Under the 70 mm square jib of a sack-lifting arm, a post hangs down beside the column and carries two rollers that bear on it. The post's axis is 180 mm from the column's. Measured down from the jib's underside, the rollers push it away from the column with 14 kN at 263 mm. A 140 × 60 mm pad for their bracket is welded to the column side, centred at 238 mm. A sloping 40 mm square brace is welded to the opposite face, centred at 268 mm. The post is welded to the jib all round. One is needed per machine, 150 a year.

The brace meets the post almost level with the rollers and takes most of the push. I still want the post to survive alone if the brace's share is less than expected: 14 kN × 263 mm = 3.7 kN m.

Square tube, 70 × 70 × 5 mm in S355, has a section modulus of about 24,000 mm³, so that case gives some 150 MPa, well under yield. The tube is as wide as the jib, so its side walls stand in line with the jib's and the load passes from wall to wall. It does so through the weld: the jib's lower edges are rounded to 10 mm, so the square end leaves a groove over each side wall, 1.3 mm open at the wall's inside and 10 mm at its outside. The weld must fill it over the wall's full 5 mm. Flat faces let pad and brace be welded on without coping.

It is sawn square at both ends to 298 mm. That leaves about 10 mm of post below the brace for the weld. It has no holes.

CAD program (build123d, mm):

```python
"""Jib post. Its foot lies on z = 0 and the jib's underside on z = 298; JIB_TOP and POST_FOOT are heights above the floor."""

from collections import namedtuple
from build123d import *

Tube = namedtuple("Tube", "w h wall")  # hollow section; its corner radius is twice the wall
JIB = Tube(70, 70, 5)
JIB_TOP = 1800
POST_FOOT = 1432


def hollow_section(tube, plane):
    with BuildSketch(plane) as section:
        RectangleRounded(tube.w, tube.h, 2 * tube.wall)
        RectangleRounded(tube.w - 2 * tube.wall, tube.h - 2 * tube.wall, tube.wall, mode=Mode.SUBTRACT)
    return section.sketch


POST_L = JIB_TOP - JIB.h - POST_FOOT

with BuildPart() as post:
    extrude(hollow_section(JIB, Plane.XY), POST_L)

result = post.part
```
